Behind a computer's plastic front, one part must carry a spring-shut flap and retain the eject key's arm; 60,000 a year. From mid-width (x), the steel front wall (y, negative forward) and the table (z), the flap's axis is y -32.5, z 336; its knuckles, 4 mm wide with 2.5 mm bores, centre on x ±20 and slide on sideways, and a spring of 2.5 mm bore and 3.9 mm length sits midway, its leg pushing up 12 mm behind the axis. Open, the flap's lower edge lies 2.5 mm behind the axis, and a 10 N knock 26 mm ahead levers it up over a sill 3.5 mm ahead. Screw bosses end at y -23 (x ±65, z 314; x 2.5, z 319); the arm's back is y -29, pinned at x 15 and -10, z 326, its key at x 50 stops after 2 mm, and the drive (y -14) sends its tray out above z 339.

The knock decides the shape. It lifts the flap's lower edge with about 10 × 22.5 / 6 = 38 N, too much to leave to thin pins. Each of the three pins, 2.2 mm thick and 4.4 long, grows from a post 3 mm wide, and the flap's edge bears up under the necks of these posts. The strength there is still to be tested.

All pins point the same way, so the spring and then the flap slide on from the same side. The plate behind is 2 mm ABS and ends at z 338.5, just under the tray. A window behind each pin lets the mould form the pin's back, and the middle one also holds the spring's leg.

One rib presses the key's arm onto its seats between the two pins. Two more stop the key, 1.7 and 2.4 mm behind the arm, because the arm swings as it bends. A notch 6 mm wide in the top edge lets the key's stem through. A long rib stiffens the lower edge.

The model, in CadQuery:

```python
"""Flap holder. Carries the flap and its spring on three pins, holds the root of the eject button's arm, and stops the key on two ribs."""

from math import sqrt
import cadquery as cq

FACE_X = 71
FACE_Y = -32
CROWN = 4
CROWN_R = (FACE_X**2 + CROWN**2) / (2 * CROWN)
WALL = 2
FLAP_Z = (332.5, 362.3)
FLAP_T = 1.6
PIVOT_Y = -32.5
PIVOT_D = 2.2
PIVOT_L = 4.4
PIVOT_Z = FLAP_Z[0] + (PIVOT_Y - FACE_Y + CROWN)  # the open flap lies on the sill, above the eject key and under the drive's tray
KNUCKLES_X = (-20, 20)
KNUCKLE_W = 4
KNUCKLE_R = 2.5
PINS_X, POST_W = [x + KNUCKLE_W / 2 - PIVOT_L for x in (*KNUCKLES_X, 0)], 3  # roots of the pins; the middle one carries the spring
WIRE = 0.3
COIL_R = 1.4
HOLDER_Y, HOLDER_SCREWS = -23, [(-65, 314), (2.5, 319), (65, 314)]
EJECT = (50, 326)
ARM_Y = -30.6
ARM_T = 1.6
ARM_L = 30
ARM_PINS = (-35, -60)
EJECT_TRAVEL = 2


def face_y(x):
    return FACE_Y - CROWN + CROWN_R - sqrt(CROWN_R**2 - x**2)


def oblong(x, z, w, h, length, y=HOLDER_Y):
    """A rounded block centred on x and z, drafted from y towards the front."""
    section = cq.Sketch().rect(w, h).vertices().fillet(0.3)
    return cq.Workplane("XZ", origin=(x, y, z)).placeSketch(section).extrude(length, taper=1)


def pin_window(x):
    """The room behind a pivot pin, back through the holder's plate."""
    back, w = HOLDER_Y + WALL, PIVOT_L + 2
    return oblong(x + w / 2 - 0.4, PIVOT_Z, w, 2 * COIL_R + WIRE, back - PIVOT_Y, y=back)


low, high, back, reach, r = 307.5, EJECT[1] + 4.5, ARM_Y + ARM_T, HOLDER_Y - PIVOT_Y, PIVOT_D / 2
half = [(73, low), (73, high), (36, high), (28, PIVOT_Z + KNUCKLE_R)]
holder = (
    cq.Workplane("XZ", origin=(0, HOLDER_Y, 0))
    .polyline(half + [(-x, z) for x, z in half[::-1]])
    .close()
    .extrude(-WALL)
    .edges("|Y")
    .fillet(1)
)

for x in PINS_X:  # the open flap's lower edge bears up under the neck of each post, which spares the pins
    neck = face_y(abs(x - POST_W / 2) + POST_W / 2) + FLAP_T - PIVOT_Y
    profile = (
        cq.Workplane("YZ", origin=(x - POST_W / 2, PIVOT_Y, PIVOT_Z))
        .moveTo(0, r)
        .threePointArc((-r, 0), (0, -r))
        .lineTo(1, neck)
        .lineTo(3, neck)
        .lineTo(reach, -7)
        .lineTo(reach, KNUCKLE_R)
        .close()
        .extrude(POST_W, both=True)
    )
    post = (
        cq.Workplane("XZ", origin=(x - POST_W / 2, HOLDER_Y, PIVOT_Z))
        .rect(POST_W, 20)
        .extrude(12, taper=0.5)
        .intersect(profile)
    )
    holder = holder.union(post)

for x in PINS_X:
    holder = holder.cut(pin_window(x))
for x in PINS_X:
    pin = cq.Workplane("YZ", origin=(x - 1, PIVOT_Y, PIVOT_Z)).circle(r).extrude(PIVOT_L + 1)
    holder = holder.union(pin)

holder = holder.union(oblong(0, low + 1.6, 140, 1.4, 6))
for u in (-5.5, 5.5):
    stop = back + EJECT_TRAVEL * (ARM_L + u + 0.7) / ARM_L
    holder = holder.union(oblong(EJECT[0] + u, EJECT[1] - 0.8, 1.4, 6, HOLDER_Y - stop))
holder = holder.union(
    oblong(EJECT[0] + sum(ARM_PINS) / 2, EJECT[1], ARM_PINS[0] - ARM_PINS[1] - 4, 1.4, HOLDER_Y - back)
)

screws = (
    cq.Workplane("XZ", origin=(0, HOLDER_Y, 0))
    .pushPoints(HOLDER_SCREWS)
    .circle(3.4 / 2)
    .extrude(3, both=True)
)
key_slot = (
    cq.Workplane("XY", origin=(EJECT[0], HOLDER_Y, EJECT[1] + 1.3))
    .box(6, 6, 12)
    .edges("|Y")
    .fillet(1)
)
holder = holder.cut(screws).cut(key_slot)

result = holder
```
